We need a carrier for the two castors on one side of a 175 kg cabinet. It joins them to the underside of a steel floor.

Measure from the point midway between the castors, on their seating plane. The castors stand 220 mm in front of and behind it. Each has a 60 mm round top plate and an M12 stem that rises 16 above the seat. The floor's underside is 35 above the seat.

On uneven ground two diagonal castors may carry everything, so allow 860 N on each. The wheel trails its stem by 22 mm, in any direction.

Towards the cabinet's middle there is 48 mm of room from the castor line. On the outer side a welded block stands at 35, and touching it does no harm. Lengthwise, 290 is free each way. The underside sees wet floors. Two per cabinet, 800 a year.

The beam has to bridge 35 mm of height and spread a castor's push, with its 860 × 22 = 19 N·m of tilting moment, into a thin floor. A channel in 3 mm DC01 steel does both: the web is the castor seat, and the two 35 mm walls reach the floor and are welded to it.

The web is 70 wide outside, so the walls stand almost over the rim of the 60 mm castor plate. The load then passes nearly straight into them and hardly bends the web. Inside, 64 mm is left, enough to weld an M12 nut over each 13 mm stem hole.

At 520 long, the beam runs 40 past each castor, so the welds continue on both sides of the load. It just touches the block outside.

Blanks are laser cut and folded twice, with open ends that let paint in and water out. Powder coating follows welding.

The part in FreeCAD (millimetres):

```python
"""Castor beam."""

import FreeCAD as App
import Part
from FreeCAD import Vector

FLOOR_Z = 138
CASTOR_Y = (153, 593)
CASTOR_H = 100
BEND_R = 3  # inside
T = 3
WIDTH = 70

span = CASTOR_Y[1] - CASTOR_Y[0]
length = span + 80
depth = FLOOR_Z - 3 - CASTOR_H


def rounded_box(width, height, z, radius):
    """Box centred on X and Y, with its long bottom edges rounded."""
    box = Part.makeBox(width, length, height, Vector(-width / 2, -length / 2, z))
    edges = [
        e
        for e in box.Edges
        if abs(e.CenterOfMass.z - z) < 1e-6 and abs(e.CenterOfMass.y) < 1e-6
    ]
    return box.makeFillet(radius, edges)


inside = rounded_box(WIDTH - 2 * T, depth - T, T, BEND_R)

beam = rounded_box(WIDTH, depth, 0, BEND_R + T).cut(inside)
for y in (-span / 2, span / 2):
    beam = beam.cut(Part.makeCylinder(13 / 2, T + 2, Vector(0, y, -1)))

result = beam
Part.show(result)
```
